This housing joins a robot's elbow drive to its forearm and wrist motors, 40 a year, and must be light because the shoulder carries it. With x along the forearm's axis, y along the elbow's axis 50 mm below it, and z up from the forearm's axis, it takes a reducer at y = 50 (275 mm spigot 22 deep, 16 M10 on 303), its motor at y = −150 (130 pilot, four M12 on 200; cover spacers, M6 on 214 × 90), the forearm at x = 215 (150 spigot, four M16 on a 196 square), and at x = −185 a motor case (four M10 on 166 × 260, 8 mm dowels 166 apart) and an 80 × 16 mm bearing. A 50 mm shaft runs through along x, a conduit bracket sits at y = 116 (M8 at x = 197, z = −30 and −65), and the elbow's peak torque is 9 kNm.

Four seats face four ways round one hollow, and weight counts, so this is a sand casting in A356, heat-treated for its threads. One core forms the inside.

A barrel along the elbow's axis joins motor and reducer. Its end walls are 24 mm at the motor and 34 mm at the reducer, deep enough for their screws. A box along x carries the bending to the forearm. Near the front it is about 160 × 216 mm with walls of 14 mm above and below, 12 mm on the motor's side and 33 mm on the reducer's, so its section modulus is over 570 cm³ and the peak of 9 kNm gives less than 16 MPa.

A 58 mm way through both end flanges lets the shaft pass. The front flange is 37 mm thick, which gives the M16 threads two diameters of grip in aluminium. Cast faces keep 3 mm or more for milling, and the side walls have 1.5° of draft. The 80 mm bearing seat is bored with the rear face, so shaft and joint share one setting.

The part in build123d (millimetres):

```python
"""Elbow housing."""

import math
from collections import namedtuple
from build123d import *

ELBOW_DROP = 50  # elbow axis under the forearm's axis
LINK_Y = 150  # inner face of the first arm beside the arm's middle plane
STOCK = 3  # left on cast faces that are machined
DRAFT = 1.5
LEAD = 1  # lead-in chamfer of pilots and seats
MILLED_PLAY = 0.12  # of a pilot bore that is too large for the boring head
CLAMP_HOLE = 8  # for holding the casting on the machine's table
BOND = 0.03  # play of a bearing or gear that is bonded with retaining compound
G_QUARTER = 13.16  # ISO 228 G1/4
PITCH = {3: 0.5, 4: 0.7, 5: 0.8, 6: 1, 8: 1.25, 10: 1.5, 12: 1.75, G_QUARTER: 1.337, 16: 2, 18: 1, 20: 2.5}
TAP_DRILL = {3: 2.5, 4: 3.3, 5: 4.2, 6: 5, 8: 6.8, 10: 8.5, 12: 10.2, G_QUARTER: 11.8, 16: 14, 18: 17, 20: 17.5}
Key = namedtuple("Key", "w h length sunk")  # DIN 6885 A; sunk: depth in the shaft
KEY_10 = Key(10, 8, 32, 5)
Motor = namedtuple("Motor", "square flange pilot pcd m shaft shaft_l length key")
MAIN_MOTOR = Motor(180, 16, 130, 200, 12, 32, 58, 295, KEY_10)
Reducer = namedtuple("Reducer", "od spigot sink flange body length reach carrier pilot core case_pcd case_m case_n out_pcd out_m out_n dowel")
SHOULDER_RV = Reducer(440, 370, 60, 40, 378, 90, 100, 320, 140, 44, 408, 12, 16, 220, 16, 12, 12)
ELBOW_RV = Reducer(330, 275, 22, 40, 278, 90, 100, 255, 140, 44, 303, 10, 16, 220, 16, 12, 12)
Bearing = namedtuple("Bearing", "bore od width")
ROLL_BEARING = Bearing(50, 80, 16)
MOTOR_SEAT_D = 262
MOTOR_WALL = 24
REDUCER_WALL = 34
REDUCER_Y = LINK_Y - SHOULDER_RV.reach
ELBOW_MOTOR_Y, ELBOW_R, ELBOW_FLANGE_R, ELBOW_WALL, ELBOW_WEB_Y, SHAFT_WAY = -150, 152, 166, 12, (-115, 47), 58
ELBOW_BACK, ELBOW_FRONT, ELBOW_BACK_T, ELBOW_FRONT_T = -185, 215, 17, 37
ELBOW_CLAMPS = ((-135, 105), (135, 75))
ELBOW_WEB = [(-180, -146), (200, -108), (200, 108), (-180, 146)]
CONDUIT_SCREWS = ((197, -30), (197, -65))
FOREARM_SQUARE = 232
FOREARM_BOLTS = 196
FOREARM_SPIGOT = 150
SPIGOT_L = 6
CASE_FLANGE = (196, 300, 16)
CASE_BOLTS = (166, 260)
SPACER_BOLTS = (214, 90)
Pad = namedtuple("Pad", "name plane size stock hollow spigot", defaults=(STOCK + 1, 0, 0))  # a machined face; size: a diameter, or length and width
Bore = namedtuple("Bore", "name plane d depth cored", defaults=(0,))
Pocket = namedtuple("Pocket", "name plane sketch depth")
Keyway = namedtuple("Keyway", "name plane key")
Groove = namedtuple("Groove", "name plane inner outer depth")  # a ring between two diameters
Holes = namedtuple("Holes", "name plane spots d depth kind", defaults=("drilled",))  # drilled, sunk, tapped, tapped through or reamed
Casting = namedtuple("Casting", "body room")  # as it leaves the sand; the room runs on outside the body as its core prints
WAYS = {"+X": (1, 0, 0), "-X": (-1, 0, 0), "+Y": (0, 1, 0), "-Y": (0, -1, 0), "+Z": (0, 0, 1), "-Z": (0, 0, -1)}
PAD_CORNER = 10


def facing(way, x=0, y=0, z=0):
    """The plane through a point whose normal points out of the metal."""
    return Plane((x, y, z), x_dir=(0, 1, 0) if "X" in way else (1, 0, 0), z_dir=WAYS[way])


def moved(plane, u=0, v=0, w=0):
    return Plane(plane.from_local_coords((u, v, w)), x_dir=plane.x_dir, z_dir=plane.z_dir)


def polar(r, angle):
    return r * math.cos(math.radians(angle)), r * math.sin(math.radians(angle))


def ring(pcd, n, half_step=True):
    return [polar(pcd / 2, (k + half_step / 2) * 360 / n) for k in range(n)]


def grid(a, b):
    return [(u * a / 2, v * b / 2) for u in (-1, 1) for v in (-1, 1)]


def tapped(name, plane, spots, m, depth, through=False):
    return Holes(name, plane, spots, m, depth, "tapped through" if through else "tapped")


def reamed(name, plane, spots, d, depth):
    return Holes(name, plane, spots, d, depth, "reamed")


def pilot(name, plane, d, depth, cored=0):
    """The bore that centres a spigot of this size."""
    return Bore(name, plane, d + MILLED_PLAY * (d > 100), depth, cored)


def lead_of(bore):
    return LEAD if bore.d > 30 else LEAD / 2


def outline(corners, radius=0):
    """A polygon; a third number rounds that corner, and a radius all of them."""
    with BuildSketch() as sketch:
        Polygon(*(corner[:2] for corner in corners), align=None)
        if radius:
            fillet(sketch.vertices(), radius)
        for x, y, r in (corner for corner in corners if len(corner) == 3):
            fillet(sketch.vertices().sort_by_distance((x, y, 0))[0], r)
    return sketch.sketch


def turned(profile, plane=Plane.XY):
    """A solid of revolution about the plane's normal, from (radius, height) corners."""
    with BuildPart() as solid:
        with BuildSketch(Plane(plane.origin, x_dir=plane.x_dir, z_dir=-plane.y_dir)):
            add(outline(profile))
        revolve(axis=Axis(plane.origin, plane.z_dir))
    return solid.part


def rod(d, z0, z1, plane=Plane.XY):
    return Solid.make_cylinder(d / 2, z1 - z0, plane.offset(z0))


def brick(x, y, z):
    return Solid.make_box(x[1] - x[0], y[1] - y[0], z[1] - z[0], Plane((x[0], y[0], z[0])))


def cutters(cut):
    """What one machined feature takes away."""
    if isinstance(cut, Holes):
        places = [moved(cut.plane, *spot) for spot in cut.spots]
        solids = [rod(cut.d, -cut.depth, 0.5, place) for place in places]
        return solids + [rod(TAP_DRILL[cut.d], -cut.depth - 2 * PITCH[cut.d], 0, place) for place in places if cut.kind == "tapped"]
    if isinstance(cut, Bore):
        r, lead = cut.d / 2, lead_of(cut)
        return [turned([(0, -cut.depth), (r, -cut.depth), (r, -lead), (r + lead, 0), (0, 0)], cut.plane)]
    if isinstance(cut, Groove):
        return [turned(span((cut.inner / 2, cut.outer / 2), (-cut.depth, 0)), cut.plane)]
    if isinstance(cut, Pocket):
        return [prism(cut.sketch, cut.plane, 0, cut.depth)]
    with BuildPart() as solid:
        if isinstance(cut, Keyway):
            with BuildSketch(cut.plane.offset(-cut.key.sunk)):
                SlotOverall(cut.key.length, cut.key.w)
            extrude(amount=cut.key.h)
        else:
            with BuildSketch(cut.plane):
                RectangleRounded(*cut.size, PAD_CORNER) if isinstance(cut.size, tuple) else Circle(cut.size / 2)
                if cut.spigot:
                    Circle(cut.spigot / 2, mode=Mode.SUBTRACT)
            extrude(amount=cut.stock)
    return [solid.part]


def machine(cuts):
    """Takes the listed faces, bores, keyways and holes out of the piece that is being built."""
    if cuts:
        add([solid for cut in cuts for solid in cutters(cut)], mode=Mode.SUBTRACT)


def fettled(casting):
    with BuildPart() as piece:
        add(casting.body)
        if casting.room:
            add(casting.room, mode=Mode.SUBTRACT)
    return piece.part


def inset(corners, by, radius):
    with BuildSketch() as sketch:
        add(outline(corners))
        offset(amount=-by, kind=Kind.INTERSECTION)
        fillet(sketch.vertices(), radius)
    return sketch.sketch


def span(x, y):
    return [(x[0], y[0]), (x[1], y[0]), (x[1], y[1]), (x[0], y[1])]


def disc(d, at=(0, 0)):
    return Face(Wire.make_circle(d / 2, Plane((*at, 0))))


def oblong(size, radius, at=(0, 0)):
    return outline([(at[0] + u * size[0] / 2, at[1] + v * size[1] / 2) for u, v in ((-1, -1), (1, -1), (1, 1), (-1, 1))], radius)


def prism(sketch, plane, above, below=0, draft=0):
    """The sketch drawn out to both sides of a plane, with draft away from it."""
    with BuildPart() as solid:
        for amount, way in ((above, 1), (below, -1)):
            if amount:
                with BuildSketch(plane):
                    add(sketch)
                extrude(amount=way * amount, taper=draft)
    return solid.part


def motor_spots(motor):
    return ring(motor.pcd, 4)


def case_spots(rv):
    return ring(rv.case_pcd, rv.case_n)


def from_below(spots):
    return [(x, -y) for x, y in spots]


def print_end(r, z, way):
    """The drafted end of a core print whose axis lies in the parting."""
    return [(r, z), (0, z + way * 0.05 * r)][::way]


def barrel_room(rv, motor_y, inner_r, flare=()):
    """Between a motor's wall and a reducer's wall, with a print through each; the parting is at 0."""
    back, front, motor, spigot = motor_y + MOTOR_WALL, REDUCER_Y - REDUCER_WALL, MAIN_MOTOR.pilot / 2 - STOCK, rv.spigot / 2 - STOCK
    return [(0, motor_y - 45), (motor - 2, motor_y - 45), (motor, back), (inner_r - 30, back, 10), (inner_r - 4, back + 30, 10), *(flare or [(inner_r, front, 6)]), (spigot, front), (spigot - 2, REDUCER_Y + 45), (0, REDUCER_Y + 45)]


def barrel_cuts(rv, motor_y, x, z, flange_r):
    """The seats of a main motor and its reducer, which are in line, and the threads for a cover plate."""
    reducer, motor = facing("+Y", x, REDUCER_Y, z), facing("-Y", x, motor_y, z)
    return [
        tapped("reducer screws", reducer, case_spots(rv), rv.case_m, 23),
        tapped("motor screws", motor, motor_spots(MAIN_MOTOR), MAIN_MOTOR.m, MOTOR_WALL, True),
        tapped("cover plate screws", motor, grid(*SPACER_BOLTS), 6, 14),
        Pad("reducer seat", reducer, 2 * flange_r + 2, hollow=rv.spigot - 10),
        pilot("reducer spigot", reducer, rv.spigot, min(rv.sink, REDUCER_WALL) + 2, rv.spigot - 10),
        Pad("motor seat", motor, MOTOR_SEAT_D + 6, hollow=MAIN_MOTOR.pilot - 10),
        pilot("motor pilot", motor, MAIN_MOTOR.pilot, 8, MAIN_MOTOR.pilot - 10),
    ]


def end_flange(x, size, corner):
    """Stands across the forearm's axis between two values of x, drafted for a parting at y = 0."""
    drafted = prism(outline(span(x, (-size[1] / 2, size[1] / 2))), Plane.XZ, size[0] / 2 + 1, size[0] / 2 + 1, DRAFT)
    return drafted & prism(oblong(size, corner), Plane.YZ.offset(x[0] - 1), x[1] - x[0] + 2)


def elbow_casting():
    elbow, y = facing("+Y", z=-ELBOW_DROP), ELBOW_MOTOR_Y
    with BuildPart() as body:
        add(turned([(0, y - STOCK), (MOTOR_SEAT_D / 2 - 2, y - STOCK), (MOTOR_SEAT_D / 2, y + 6), (ELBOW_R - 3, y + 24, 15), (ELBOW_R, -25, 20), (ELBOW_FLANGE_R, 0), (ELBOW_FLANGE_R - 1.5, REDUCER_Y + STOCK), (0, REDUCER_Y + STOCK)], elbow))
        add(prism(outline(ELBOW_WEB, 8), Plane.XZ, -ELBOW_WEB_Y[0], ELBOW_WEB_Y[1], DRAFT))
        add(end_flange((ELBOW_FRONT - ELBOW_FRONT_T, ELBOW_FRONT + 2 * STOCK), (FOREARM_SQUARE, FOREARM_SQUARE + 6), 20))
        add(end_flange((ELBOW_BACK - 2 * STOCK, ELBOW_BACK + ELBOW_BACK_T), (CASE_FLANGE[0], CASE_FLANGE[1] + 6), 20))
    with BuildPart() as room:
        add(prism(inset(ELBOW_WEB, ELBOW_WALL + 2, 10), Plane.XZ, -ELBOW_WEB_Y[0] - ELBOW_WALL, REDUCER_Y - REDUCER_WALL - 2, DRAFT))
        add(brick((ELBOW_BACK + 30, ELBOW_FRONT - ELBOW_FRONT_T), (-200, 200), (-200, 200)), mode=Mode.INTERSECT)
        add(turned(barrel_room(ELBOW_RV, y, ELBOW_R - ELBOW_WALL + 2), elbow))
        add(turned([*print_end(SHAFT_WAY / 2, ELBOW_BACK - 45, -1), *print_end(SHAFT_WAY / 2, ELBOW_FRONT + 45, 1)], Plane.YZ))
    return Casting(body.part, room.part)


ELBOW_CUTS = barrel_cuts(ELBOW_RV, ELBOW_MOTOR_Y, 0, -ELBOW_DROP, ELBOW_FLANGE_R)
FOREARM_THREADS = tapped("forearm screws", facing("+X", ELBOW_FRONT), grid(FOREARM_BOLTS, FOREARM_BOLTS), 16, ELBOW_FRONT_T + 4)
CASE_THREADS = tapped("motor case screws", facing("-X", ELBOW_BACK), grid(*CASE_BOLTS), 10, 18)
CASE_DOWELS = [(-CASE_BOLTS[0] / 2, 0), (CASE_BOLTS[0] / 2, 0)]
CONDUIT_THREADS = tapped("conduit bracket screws", facing("+Y", y=FOREARM_SQUARE / 2), from_below(CONDUIT_SCREWS), 8, 16)
ELBOW_HOUSING_CUTS = [
    Holes("clamp holes", facing("-Y", y=ELBOW_WEB_Y[0]), list(ELBOW_CLAMPS), CLAMP_HOLE, ELBOW_WALL + 4),
    Holes("clamp holes", facing("+Y", y=ELBOW_WEB_Y[1]), from_below(ELBOW_CLAMPS), CLAMP_HOLE, REDUCER_WALL),
    *ELBOW_CUTS,
    Pad("forearm face", FOREARM_THREADS.plane, (FOREARM_SQUARE + 14,) * 2, 2 * STOCK + 1),
    pilot("forearm spigot", FOREARM_THREADS.plane, FOREARM_SPIGOT, SPIGOT_L + 2, SHAFT_WAY - 2),
    FOREARM_THREADS,
    Pad("motor case face", CASE_THREADS.plane, (CASE_FLANGE[0] + 14, CASE_FLANGE[1] + 14), 2 * STOCK + 1),
    Bore("bearing seat", CASE_THREADS.plane, ROLL_BEARING.od + BOND, ROLL_BEARING.width, SHAFT_WAY - 2),
    Pocket("room for the inner ring", CASE_THREADS.plane.offset(-ROLL_BEARING.width), disc(ROLL_BEARING.od - 8), 2),
    CASE_THREADS,
    reamed("dowels", CASE_THREADS.plane, CASE_DOWELS, 8, 11),
    CONDUIT_THREADS,
]
blank = fettled(elbow_casting())
cuts = ELBOW_HOUSING_CUTS

with BuildPart() as piece:
    add(blank)
    machine(cuts)

result = piece.part
```
